A ball valve is loaded through its hose port, and this part closes the ball and seats in behind that port. Measured from the ball's centre, the body has a step at 5 mm, where its 17 mm chamber opens into a G1/2 thread (20.955 mm), and a hose barb with an 18.2 mm tip later screws in as far as 13.5 mm. The outer seat, 16.9 mm across, has its shoulder at 7.35 mm and its back at 8.3 mm, with a 13 × 1.5 mm O-ring round it that needs 20 to 25% squeeze and pushes back with about 100 N; air must pass through a 10 mm bore.

The squeeze on the O-ring must not depend on how hard the fitter tightens, so this is a threaded brass ring that screws home against the body's step.

A 17 mm pocket in its front holds the seat, with the floor 8.5 mm from the ball's centre. That leaves 1.15 mm for the 1.5 mm cord, 23% squeeze. Stop face, pocket and thread are turned in one chucking, because the pocket's depth from that face sets the squeeze.

The ring is 8.5 mm long with a G1/2 thread outside, and the rear face gives the barb's tip something to lock against. The front edge is chamfered down to 18.6 mm.

A tool can reach it only down the port, so the hole is a broached hexagon, 10.1 mm across flats, for a 10 mm key. It goes right through and is the air passage as well, no narrower than the line.

The model, in CadQuery:

```python
"""Retainer. Screwed home on the body's step, which sets the squeeze behind both seats; the barb's tip then locks it."""

import cadquery as cq

G12 = 20.955
CHAMBER_D, CHAMBER_TO = 17, 5  # the retainer stops on the step at its mouth
SEAT_FLOOR = 8.5
RETAINER_TO, NOSE_D, KEY_AF, KEY_PILOT = 13.5, 18.6, 10.1, 10.3  # for a 10 mm key

retainer = (
    cq.Workplane("YZ")
    .workplane(offset=CHAMBER_TO)
    .circle(G12 / 2)
    .extrude(RETAINER_TO - CHAMBER_TO)
    .faces("<X")
    .edges()
    .chamfer((G12 - NOSE_D) / 2)
)

# pocket for the outer seat
retainer = retainer.cut(cq.Workplane("YZ").circle(CHAMBER_D / 2).extrude(SEAT_FLOOR))

key = (
    cq.Workplane("YZ")
    .polygon(6, KEY_AF, circumscribed=True)
    .extrude(RETAINER_TO)
    .rotate((0, 0, 0), (1, 0, 0), 30)
)
pilot = cq.Workplane("YZ").circle(KEY_PILOT / 2).extrude(RETAINER_TO)
retainer = retainer.cut(key).cut(pilot)

result = retainer
```
